One half of the gearbox in a toy robot's boot; 200,000 a year. x is from midway between the axles, y from the floor, z from the split.

- Motor: 20.1 mm round, 15.1 over its flats, which face up and down; axis (5.2, 54.8). Its front is at z 9.5 and its shaft, with a 12-tooth pinion, reaches 19.4.
- Gears, 48 teeth, module 0.5, on loose 2 mm pins: (2.6, 40), outer face z 17; (0, 25.2), z 13; (±14.3, 20.7), z 9. Pins carry up to about 20 N.
- Wheels: 25 mm tyres, 10 wide, on 3 mm axles at (±32, 12.5). The boot holds the axles from z 11.6 outward.
- The motor must not shift out of mesh.
- The other half brings the screws, 2.2 mm, from its side.
- Room: x -48 to 45, y above 4, z to 25 at the motor. Boot screw posts, 8 mm thick, stand at (-13, 61) and (26, 60).

The gears step outward as they climb to the motor, so the case does too: a low base, 11.5 mm deep, that stays inside the boot's axle supports, and a tower 20.5 mm deep. A small cap over the pinion adds 0.9 mm. The tower leans and narrows toward the top to pass between the boot's screw posts.

It is ABS with 1.5 mm walls, moulded in one pull. All pin sockets are in the same tool half, which keeps the gear centres true to each other. Each socket is 2.04 mm wide and takes 2.4 mm of pin, from 0.2 mm beyond its gear, on a boss that also keeps the gear in its plane.

The teeth push the motor up, so a rib above its upper flat holds it in mesh, with one at each of its round sides. The rib under the lower flat is in the other half, as the gear that the pinion drives leaves no room for it here. The gap over the upper flat narrows inward until only 0.05 mm is left at the motor's front, so it goes in easily and ends close-fitting where the pinion is. Three screws close the box, two beside the gears and one above the motor.

The part in CadQuery (millimetres):

```python
"""Drive case. Midway between the axles is x = -14 here."""

import math
import cadquery as cq

DRAFT = 1.5
PIN_DRAFT = 0.6  # bosses, ribs and cores
SPIGOT = 1.2  # a screw boss enters its mate so far
SMALL = (2.2, 6.5, 4.2, 1.8, 1.8)
MODULE = 0.5


def tan(angle):
    return math.tan(math.radians(angle))


def polar(radius, angle, centre=(0, 0)):
    return centre[0] + radius * math.cos(math.radians(angle)), centre[1] + radius * math.sin(math.radians(angle))


def both(points):
    """A symmetric outline from its right half."""
    return points + [(-x, y, r) for x, y, r in points[::-1]]


def oblong(x0, x1, y0, y1):
    return [(x0, y0, 0), (x1, y0, 0), (x1, y1, 0), (x0, y1, 0)]


def contour(points, inset, level):
    """A convex, counterclockwise outline of corners (x, y, radius), drawn in by inset and laid on level."""
    spots = [cq.Vector(x, y, level) for x, y, _ in points]
    corners = []
    for k, (_, _, r) in enumerate(points):
        a = (spots[k] - spots[k - 1]).normalized()
        b = (spots[(k + 1) % len(spots)] - spots[k]).normalized()
        tip = spots[k] + cq.Vector(0, 0, 1).cross(a + b) * (inset / (1 + a.dot(b)))
        if r:
            radius, half = max(r - inset, 0.3), math.acos(a.dot(b)) / 2
            leg = radius * math.tan(half)
            corners.append([tip - a * leg, tip + (b - a).normalized() * (radius / math.cos(half) - radius), tip + b * leg])
        else:
            corners.append([tip])
    edges = []
    for corner, after in zip(corners, corners[1:] + corners[:1]):
        if len(corner) > 1:
            edges.append(cq.Edge.makeThreePointArc(*corner))
        edges.append(cq.Edge.makeLine(corner[-1], after[0]))
    return cq.Wire.assembleEdges(edges)


def pad(points, foot, top, bevel=0, wall=0, draft=DRAFT):
    """A drafted block on an outline, with a bevel round its top. With wall: the room inside it."""
    lean = (top - foot) * tan(draft)
    rings = [contour(points, wall, foot - 1 if wall else foot)]
    if bevel:
        rings.append(contour(points, wall + lean, top - bevel - wall * 0.4))
    rings.append(contour(points, wall + lean + (bevel - wall * 0.6 if bevel else 0), top - wall))
    return cq.Solid.makeLoft(rings, True)


def rib(points, top, foot=-2):
    """A rib or block that hangs from the inside of a shell down to foot, and thickens toward the wall."""
    return pad(points, foot, top, draft=-PIN_DRAFT)


def post(at, d, z0, z1, draft=PIN_DRAFT):
    """A cone that is d across at z0 and widens toward z1; it narrows if draft is negative."""
    plane = cq.Plane((*at, z0), (0.8, 0.6, 0), (0, 0, z1 - z0))
    length = abs(z1 - z0)
    if draft:
        body = cq.Solid.makeCone(d / 2, d / 2 + length * tan(draft), length)
    else:
        body = cq.Solid.makeCylinder(d / 2, length)
    return body.moved(cq.Location(plane))


def bodies(shapes):
    return cq.Workplane("XY").newObject(shapes)


TYRE_D = 25
TYRE_W = 10
DRIVE_Y, WHEELBASE = -14, 64
PINION, WHEEL, ROLLER_TEETH = 12, 48, 30
STAGE = MODULE * (PINION + WHEEL) / 2
LAST_STAGE = MODULE * (WHEEL + ROLLER_TEETH) / 2
GEAR_PIN = 2
AXLE = 3
SHAFT_STOP = 0.9
ROLLERS = [(DRIVE_Y + s * WHEELBASE / 2, TYRE_D / 2) for s in (-1, 1)]
IDLER_OUT = 14.3
IDLER_Z = TYRE_D / 2 + math.sqrt(LAST_STAGE ** 2 - (WHEELBASE / 2 - IDLER_OUT) ** 2)
IDLERS = [(DRIVE_Y + s * IDLER_OUT, IDLER_Z) for s in (-1, 1)]
SECOND_GEAR = (DRIVE_Y, IDLER_Z + math.sqrt(STAGE ** 2 - IDLER_OUT ** 2))
FIRST_GEAR = polar(STAGE, 80, SECOND_GEAR)
DRIVE_MOTOR = polar(STAGE, 80, FIRST_GEAR)
FIRST_AT, SECOND_AT, IDLER_AT, MOTOR_AT = 17, 13, 9, 9.5  # their faces, from the seam
CASE_LOW, CASE_HIGH = 11.5, 20.5
CASE_BEVEL = 3.8
CASE_WALL = 1.5
DRIVE_SCREWS = [(DRIVE_Y - 28, 29.3), (DRIVE_Y + 28, 29.3), (DRIVE_MOTOR[0], DRIVE_MOTOR[1] + 12.3)]
SCREW_TOPS = [CASE_LOW, CASE_LOW, CASE_HIGH]  # the outside of the case over each screw
CASE_BASE = [(DRIVE_Y + x, y, r) for x, y, r in both([(42.5, 5.5, 0), (42.5, 25, 3), (33, 35.8, 5), (14, 38, 0)])]
CASE_TOWER = [(DRIVE_Y + x, y, r) for x, y, r in ((-15.2, 9.5, 6), (15.2, 9.5, 6), (18.5, 42, 0), (18.5, 64, 4), (9, 72.5, 4), (1, 72.5, 4), (-8, 64, 4), (-13.5, 44, 0), (-15.2, 30, 0))]
PIN_IN = 2.6
DRIVE_PINS = [(FIRST_GEAR, FIRST_AT), (SECOND_GEAR, SECOND_AT), *((at, IDLER_AT) for at in IDLERS)]  # where, the gear's outer face
MOTOR_D = 20.1
MOTOR_FLATS = 15.1
MOTOR_SEAT, SEAT_DRAFT = MOTOR_FLATS / 2 + 0.05, 0.52  # from its axis to the ribs that hold it in mesh


def motor_pocket(at, top):
    """The room for a 130 motor that stands along z. It fits the motor at top, and opens toward the seam."""
    mouth = MOTOR_SEAT + (top + 1) * tan(SEAT_DRAFT)
    flats = pad(oblong(at[0] - 15, at[0] + 15, at[1] - mouth, at[1] + mouth), -1, top + 0.5, draft=SEAT_DRAFT)
    return bodies([post(at, MOTOR_D + 0.2, top, -1)]).intersect(bodies([flats]))


x, y = DRIVE_MOTOR

skin = (
    bodies([pad(CASE_BASE, 0, CASE_LOW, draft=1)])
    .union(bodies([pad(CASE_TOWER, 0, CASE_HIGH, CASE_BEVEL, draft=1)]))
    .union(bodies([post(at, 5.4, 8, IDLER_AT + PIN_IN + 1.4, -1) for at in IDLERS]))
    .union(bodies([post(at, 2 * SMALL[0] - 0.4, -SPIGOT, 1, 0) for at in DRIVE_SCREWS]))
    .union(bodies([post(DRIVE_MOTOR, 12, CASE_HIGH - 4, CASE_HIGH + SHAFT_STOP, -1)]))
)

ribs = [
    rib(oblong(x - 20, x + 20, y - 0.7, y + 0.7), 25),
    rib(oblong(x - 0.7, x + 0.7, y, y + 13), 25),
    rib(oblong(x - 1.8, x + 1.8, y + 13, y + 20), 25),
]
bosses = (
    [post(at, 4, face + 0.2, 25) for at, face in DRIVE_PINS]
    + [post(at, 6, IDLER_AT + 0.5, 15) for at in ROLLERS]
    + [post(at, 2 * SMALL[0] - 0.2, -2, 25, 0.5) for at in DRIVE_SCREWS]
)
# Pilot holes, cored up to the wall.
pilots = [
    post(at, SMALL[4], -SPIGOT - 1, min(top - 2.2, 10.5 * SMALL[4] - SPIGOT), -0.5)
    for at, top in zip(DRIVE_SCREWS, SCREW_TOPS)
]

room = (
    bodies([pad(CASE_BASE, 0, CASE_LOW, wall=CASE_WALL, draft=1)])
    .union(bodies([pad(CASE_TOWER, 0, CASE_HIGH, CASE_BEVEL, CASE_WALL, 1)]))
    .union(bodies([post(at, TYRE_D + 1.6, -1, TYRE_W / 2 + 0.4, -1) for at in ROLLERS]))
    .union(bodies([pad(oblong(at[0] - 8.6, at[0] + 8.6, 0, 12), -1, CASE_LOW - CASE_WALL) for at in ROLLERS]))
    .cut(bodies(ribs))
    .union(motor_pocket(DRIVE_MOTOR, MOTOR_AT + 0.1))
    .union(bodies([post(DRIVE_MOTOR, 9, 0, CASE_HIGH + SHAFT_STOP - CASE_WALL, -1)]))
    .cut(bodies(bosses))
    .union(bodies([post(at, GEAR_PIN + 0.04, 0, face + PIN_IN + 0.1, 0) for at, face in DRIVE_PINS]))
    .union(bodies(pilots))
    .union(bodies([post(at, AXLE + 0.06, CASE_LOW + 0.5, 0, 1) for at in ROLLERS]))
)

result = skin.cut(room)
```
